On top of a stack of tissue baskets, this lid keeps cassettes of 40 x 28 x 6 mm in place while the stack, always level, is turned to and fro about its upright axis, 65° each way, under liquid, and staff look through it from above to see the tissue. It rests on two half-round baskets that together form a ring of 180 mm outside diameter, split by a 2.8 mm gap, and must keep the halves together; four tabs on the ring, 8 mm wide and 4 mm high, stand at 45° to the split at radius 89 to 90 mm. The chamber is 198 mm wide at this height, with about 58 mm free above the ring's middle, and is filled in turn with formalin, alcohols, xylene and wax at up to 65 °C. The lid is lifted out by hand before every unloading; 600 a year are needed.

A flat disc of 1 mm stainless 316 is enough, since it only holds cassettes down. It is 183 mm across, so it covers the ring and keeps over 7 mm from the chamber's wall. It weighs about 20,400 mm² x 1 mm x 8 g/cm³ = 0.16 kg.

Four notches, 9 mm wide, drop over the ring's tabs. They stop the lid turning and tie the two baskets together.

Thirty-two slots let liquid through and give the view. They are 3 mm wide, half a cassette's thickness, so none can slip out; the price is a view in strips.

The grip is a tab 24 mm wide, cut from the disc itself and folded up 16 mm, so nothing is welded on. The window that it leaves has 16 x 26 mm free, too small for a cassette's 28 x 6 mm end. Laser cutting and one fold make the whole piece. Electropolishing then smooths the edges, where wax would cling and fingers take hold.

The part in FreeCAD (millimetres):

```python
"""Basket lid."""

import FreeCAD as App
import Part
from FreeCAD import Vector
import math

UP = Vector(0, 0, 1)
BASKET_R = 90
BASKET_RIM = 91.5
BASKET_T = 1
TAB_W = 8
TAB_ANGLE = 45
GRIP_H = 16
FLOOR_SLOT = 3


def slot(x, low, high):
    """A round-ended slot along y, between its two ends."""
    r = FLOOR_SLOT / 2
    a, b = Vector(x + r, low + r, 0), Vector(x + r, high - r, 0)
    c, d = Vector(x - r, high - r, 0), Vector(x - r, low + r, 0)
    wire = Part.Wire([
        Part.LineSegment(a, b).toShape(),
        Part.Arc(b, Vector(x, high, 0), c).toShape(),
        Part.LineSegment(c, d).toShape(),
        Part.Arc(d, Vector(x, low, 0), a).toShape(),
    ])
    return Part.Face(wire).extrude(UP * BASKET_T)


def basket_openings():
    """In one half of a basket's circle: drain slots that no cassette passes, and notches for the tabs of the baskets below."""
    openings = []
    for x in range(21, BASKET_R - 10, 8):
        reach = round(((BASKET_R - 6) ** 2 - x ** 2) ** 0.5)
        openings += [slot(x, 4, reach), slot(x, -reach, -4)]
    notch = Part.makeBox(6, TAB_W + 1, BASKET_T, Vector(BASKET_RIM - 3, -(TAB_W + 1) / 2, 0))
    for angle in (-TAB_ANGLE, TAB_ANGLE):
        openings.append(notch.rotated(Vector(), UP, angle))
    return openings


def grip(a, b, t):
    """A sheet between the outside corners a and b, with its right side folded up to GRIP_H at a radius of t."""
    zone = 2 * t
    bend = Vector(b.x - zone, a.y, zone)  # centre of the fold
    diagonal = Vector(math.sqrt(0.5), 0, -math.sqrt(0.5))
    p = [
        Vector(a.x, a.y, 0),
        Vector(bend.x, a.y, 0),
        Vector(b.x, a.y, zone),
        Vector(b.x, a.y, GRIP_H),
        Vector(b.x - t, a.y, GRIP_H),
        Vector(b.x - t, a.y, zone),
        Vector(bend.x, a.y, t),
        Vector(a.x, a.y, t),
    ]
    wire = Part.Wire([
        Part.LineSegment(p[0], p[1]).toShape(),
        Part.Arc(p[1], bend + diagonal * zone, p[2]).toShape(),
        Part.LineSegment(p[2], p[3]).toShape(),
        Part.LineSegment(p[3], p[4]).toShape(),
        Part.LineSegment(p[4], p[5]).toShape(),
        Part.Arc(p[5], bend + diagonal * t, p[6]).toShape(),
        Part.LineSegment(p[6], p[7]).toShape(),
        Part.LineSegment(p[7], p[0]).toShape(),
    ])
    return Part.Face(wire).extrude(Vector(0, b.y - a.y, 0))


openings = basket_openings()
openings += [o.rotated(Vector(), UP, 180) for o in openings]
openings.append(Part.makeBox(19, 26, BASKET_T, Vector(-2, -13, 0)))

lid = Part.makeCylinder(BASKET_RIM, BASKET_T).cut(openings)
lid = lid.fuse(grip(Vector(-6, -12, 0), Vector(1, 12, 0), BASKET_T))  # a tab to lift it by

result = lid.removeSplitter()
Part.show(result)
```
